Joins a drone's landing leg to the motor pod above it. 240 a year.

- The leg is a 6 mm carbon rod, permanently fixed in this part.
- The pod offers a flat post, 10 mm across, with an M5 thread 13 mm deep in its middle.
- A ring-shaped plastic lens, bore 10.4 mm, lies around the post, flush with its end. Nothing else holds the lens, so this part must.
- Worst load: 20 N sideways at the foot, about 244 mm below the post's face.
- A crew changes legs outdoors with an ordinary spanner.

The load gives 20 N × 244 mm = 4.9 N m at the joint. An M5 stud bending alone would fail: at its 3.9 mm relief that is over 800 MPa. So a flange bears on the post, and the moment becomes a pull of 4,900 / 5 = 980 N in the stud, or 82 MPa at the relief. Turned 7075-T6 takes that easily.

The flange is 14 mm across and 3 thick, so it also covers the lens's inner edge. Two flats 12 mm apart take a spanner. The stud is 11 mm long, short of the thread's bottom, and the relief lets the flange seat fully.

Below, a 6.1 mm socket 16 mm deep leaves a thin layer for glue around the rod. The outside tapers from 10 to 8 mm halfway down and stays there, so the last 10 mm have a wall of only 0.95 mm, which softens the step in stiffness to the rod.

The model, in FreeCAD:

```python
"""Leg ferrule."""

import FreeCAD as App
import Part
from FreeCAD import Vector

LEAD_IN = 0.3
LEG_THREAD = 5
FERRULE_D, FERRULE_TIP, FERRULE_L = 10, 8, 20
FERRULE_FLOOR, FERRULE_STUD, FERRULE_BORE, FERRULE_RELIEF = 4, 11, 6.1, (3.9, 1.6)
FERRULE_FLANGE, FERRULE_FLATS = (14, 3), 12  # it bears on the pod's post and keeps the lens in


def half_section(points):
    """A turned piece's half section from (radius, z) corners."""
    corners = [Vector(0, radius, z) for radius, z in points]
    return Part.Face(Part.makePolygon(corners + corners[:1]))


def ferrule_stud():
    r, relief = LEG_THREAD / 2, FERRULE_RELIEF[0] / 2
    return [(r - 0.6, FERRULE_STUD), (r, FERRULE_STUD - 0.6), (r, FERRULE_RELIEF[1]), (relief, FERRULE_RELIEF[1]), (relief, 0), (FERRULE_FLANGE[0] / 2, 0)]


def ferrule_socket():
    return [(FERRULE_TIP / 2, -FERRULE_L), (FERRULE_TIP / 2, -FERRULE_L / 2), (FERRULE_D / 2, -FERRULE_FLANGE[1]), (FERRULE_FLANGE[0] / 2, -FERRULE_FLANGE[1])]


r = FERRULE_BORE / 2
section = half_section([(0, FERRULE_STUD), *ferrule_stud(), *ferrule_socket()[::-1], (r + LEAD_IN, -FERRULE_L), (r, LEAD_IN - FERRULE_L), (r, -FERRULE_FLOOR), (0, -FERRULE_FLOOR)])
ferrule = section.revolve(Vector(0, 0, 0), Vector(0, 0, 1), 360)
flats = Part.makeBox(2 * FERRULE_FLATS, FERRULE_FLATS, 3 * FERRULE_L, Vector(-FERRULE_FLATS, -FERRULE_FLATS / 2, -1.5 * FERRULE_L))
ferrule = ferrule.common(flats)

result = ferrule
Part.show(result)
```
